When power fails, a sliding rail's end plate runs into two of these stops at up to 2.8 m/s, and each must take up to 3.7 J without breaking. Each is bonded into a hole 6 mm across and 4 mm deep in the end face of an aluminium block, 5.5 mm from the block's nearest edge, and the plate must first touch it 8 mm off that face. The cell is dusty and lightly oiled, and 1,600 are needed a year.

With only 8 mm to work in, an even push would give the lowest peak force. I accept a higher one for a stop that starts soft, so that it meets the plate gently, and then grows stiff. I mould it in TPU, which 1,600 a year justify. The body is 10 mm across at its widest ring, 1 mm off the block, and tapers to a 6.5 mm tip with a 1 mm edge radius, so the slim end yields first. Its 5 mm radius stays inside the 5.5 mm to the block's edge.

The stem is 5.9 mm across and 3.8 mm long, which leaves room for glue in the hole. A 3 mm core runs up from the stem to 4 mm above the shoulder and keeps the moulded section from getting too thick. The mould parts at the widest ring, so both halves draw freely. The peak force at 3.7 J has to be tested.

CAD program (OpenSCAD, mm):

```openscad
// Buffer. Its shoulder is z = 0, and its tip points up.

$fn = 96;

buffer_d = 10;
buffer_tip_d = 6.5;
buffer_h = 8;
buffer_stem_d = 6;  // the stem is bonded in its hole
buffer_stem_l = 3.8;
buffer_play = 0.1;
buffer_core_d = 3;  // cored from the stem
buffer_core_h = 4;
buffer_waist = 1;  // the widest ring stands so far off the block

stem = (buffer_stem_d - buffer_play) / 2;

// Arc of radius r that rounds the corner p between its neighbours a and b
function fillet(a, p, b, r, steps = 16) =
    let (
        u = (a - p) / norm(a - p),
        v = (b - p) / norm(b - p),
        half = acos(u * v) / 2,
        centre = p + (u + v) / norm(u + v) * r / sin(half),
        from = p + u * r / tan(half) - centre,
        to = p + v * r / tan(half) - centre,
        start = atan2(from[1], from[0]),
        end = atan2(to[1], to[0])
    )
    [for (i = [0:steps])
        let (angle = start + (end - start) * i / steps)
        centre + r * [cos(angle), sin(angle)]];

module section() {
    widest = [buffer_d / 2, buffer_waist];
    flank = [buffer_d / 2 - 0.1, 2.5];
    tip = [buffer_tip_d / 2, buffer_h];
    top = [0, buffer_h];

    outside = concat(
        [
            [stem - 0.3, -buffer_stem_l],
            [stem - 0.03, 0.8 - buffer_stem_l],
            [stem, 0],
            [buffer_d / 2 - 0.5, 0],
            widest
        ],
        fillet(widest, flank, tip, 4),
        fillet(flank, tip, top, 1)
    );

    polygon(concat(
        [[buffer_core_d / 2, -buffer_stem_l]],
        outside,
        [top, [0, buffer_core_h], [buffer_core_d / 2 - 0.2, buffer_core_h]]
    ));
}

module buffer() {
    rotate_extrude() section();
}

buffer();
```
